At the tail of a small tracked robot, one cross member takes the whole pull of the implement. It is welded between two rails whose inner faces are 500 mm apart; the datum is the middle of its axis. Two clevis plates lie on its top and underside and must stand 40 mm apart. Two upright M12 bolts, 50 mm either side of the middle, clamp them, each inside a spacer tube of 18 mm outside diameter. The hitch pin stands 130 mm behind the axis and brings 1,500 N of pull and 50 kg of load, at up to 3 g. A belly plate is screwed on from below with M6 at ±234 mm, and a rear cover from behind with M6 at ±120 mm, at mid-height. Twenty are needed a year, for outdoor use.

The clevis gap sets the height, so this is 40 × 40 × 3 mm square tube in S235, sawn to 500 mm and drilled.

The two bolt holes are 18.25 mm, so that the spacers pass through both walls and carry the bolts' clamping force; without them the bolts would squeeze the walls together. The holes cost most strength against vertical load. With the ends taken as free to turn, 3 g on 50 kg gives 147 N m and about 53 MPa there, and the pull adds 150 N m and 33 MPa. The pin's overhang twists each half of the tube with 96 N m, or 12 MPa of shear. Together that stays below 100 MPa, against a yield of 235.

A 3 mm wall is too thin for a good M6 thread, so the cover screws get rivet nuts. Their 9 mm holes are countersunk to 12 mm, which lets the nuts lie flush under plate and gasket.

The model, in CadQuery:

```python
"""Hitch tube, drawn upside down about the middle of its axis: x runs along it, +z is the underside that takes the belly plate, and +y faces the rear cover."""

import cadquery as cq

LEFT, RIGHT = -1, 1
SIDES = (LEFT, RIGHT)
TUBE, TUBE_WALL = 40, 3
CHASSIS_Y = 290
STRAP_SCREW_Y, END_SCREW_Y = 234, 120
RIVET_NUT = (9, 12, 5, 12)
HITCH_BOLT_Y = 50


def square_tube(size, wall, length):
    bore = size - 2 * wall
    inside = cq.Workplane("XY").box(length, bore, bore).edges("|X").fillet(wall)
    return cq.Workplane("XY").box(length, size, size).edges("|X").fillet(2 * wall).cut(inside)


CROSS_L = 2 * (CHASSIS_Y - TUBE)
WIDE_TAPS, END_TAPS, HITCH_HOLES = (
    [(s * y, 0) for s in SIDES] for y in (STRAP_SCREW_Y, END_SCREW_Y, HITCH_BOLT_Y)
)
HITCH_SLEEVE_HOLE = 18.25

result = (
    square_tube(TUBE, TUBE_WALL, CROSS_L)
    # Countersunk for rivet nuts that lie flush.
    .faces(">Z").workplane(origin=(0, 0, 0))
    .pushPoints(WIDE_TAPS)
    .cskHole(RIVET_NUT[0], RIVET_NUT[1], 90, depth=TUBE_WALL)
    .faces(">Y").workplane(origin=(0, 0, 0))
    .pushPoints(END_TAPS)
    .cskHole(RIVET_NUT[0], RIVET_NUT[1], 90, depth=TUBE_WALL)
    .faces(">Z").workplane(origin=(0, 0, 0))
    .pushPoints(HITCH_HOLES)
    .hole(HITCH_SLEEVE_HOLE)
)
```
